The hinge of a truck's steering handle has a round steel band, 80 mm outside and 4 mm thick. A fixed inductive sensor 1.5 mm off it reads whether steel or a window is in front: on with steel within 3.2 mm, off with none within 6 mm. The window is 52 mm wide along the hinge and spans 26° of the band. It needs closing, because fingers and metal swarf could get in, yet the sensor must still see it as open. The filling has to stay put under a thumb's push for the truck's life, with nothing standing proud of the band, and there is free depth of at least 10 mm from the band's outer face. Production is 300 trucks a year.

To an inductive sensor plastic is air, so the window can be filled solid as long as no metal is used, screws included. That leaves glue.

The plug is a curved block whose outer face continues the band's 80 mm diameter, so it sits flush under the sensor. A band of 4 mm alone gives little to hold. The block is 8 mm deep, twice the band, so that epoxy can also form a fillet against the edges inside.

It is 0.4 mm smaller at each side, a gap for thick epoxy that takes up the window's tolerance. At each of the two ends it is 0.6° short, which is 0.4 mm as well.

For 300 small curved blocks a year a mould isn't worth its cost. Sintered PA12 needs none, is tough, and its grainy surface suits the glue.

But sintering can miss the block's 17 mm round the band by 0.3 mm, or 0.15 mm an end. A gap of only 0.1° at each end would centre the block by itself, but has room for only 0.07 mm. The window's ends taper inward at 13°, so a long block would jam there and stand 0.08 / sin 13° = 0.4 mm proud. That is why the ends have 0.6°. Tape across the window holds the block flush and centred while the epoxy sets.

The model, in OpenSCAD:

```openscad
// Knuckle plug. It keeps fingers and swarf out of the upper window.

$fn = 360;

TILLER_LEAN = 10;
KNUCKLE_D = 80;
DEADMAN_ANGLE = 315;
DEADMAN_X = 17;
DRIVE_ZONE = [12, 73];
FILLER_T = 8;  // the plastic's depth in the band's openings
GLUE_GAPS = [0.4, 0.6];  // for gap-filling epoxy: at each side of the plastic, and in degrees at each end
DEADMAN_WINDOW = [18, 26];  // width and degrees: at both ends of the swing the nearest steel is 8.6 from the sensor

ZONE_EDGES = [for (swing = DRIVE_ZONE) DEADMAN_ANGLE - TILLER_LEAN - swing];
WINDOW_W = 2 * DEADMAN_X + DEADMAN_WINDOW[0];

function polar(r, angle) = [r * cos(angle), r * sin(angle)];

module sector(inner, outer, start, end) {
    steps = ceil($fn * (end - start) / 360);
    step = (end - start) / steps;
    polygon([
        for (i = [0 : steps]) polar(outer, start + i * step),
        for (i = [0 : steps]) polar(inner, end - i * step)
    ]);
}

// A part of the band between two angles, or of what fills its openings.
module knuckle_arc(wide, start, end, t, beside = 0, play = 0) {
    linear_extrude(wide - 2 * beside, center = true)
        sector(KNUCKLE_D / 2 - t, KNUCKLE_D / 2, start + play, end - play);
}

knuckle_arc(WINDOW_W, ZONE_EDGES[0], ZONE_EDGES[0] + DEADMAN_WINDOW[1],
            FILLER_T, GLUE_GAPS[0], GLUE_GAPS[1]);
```
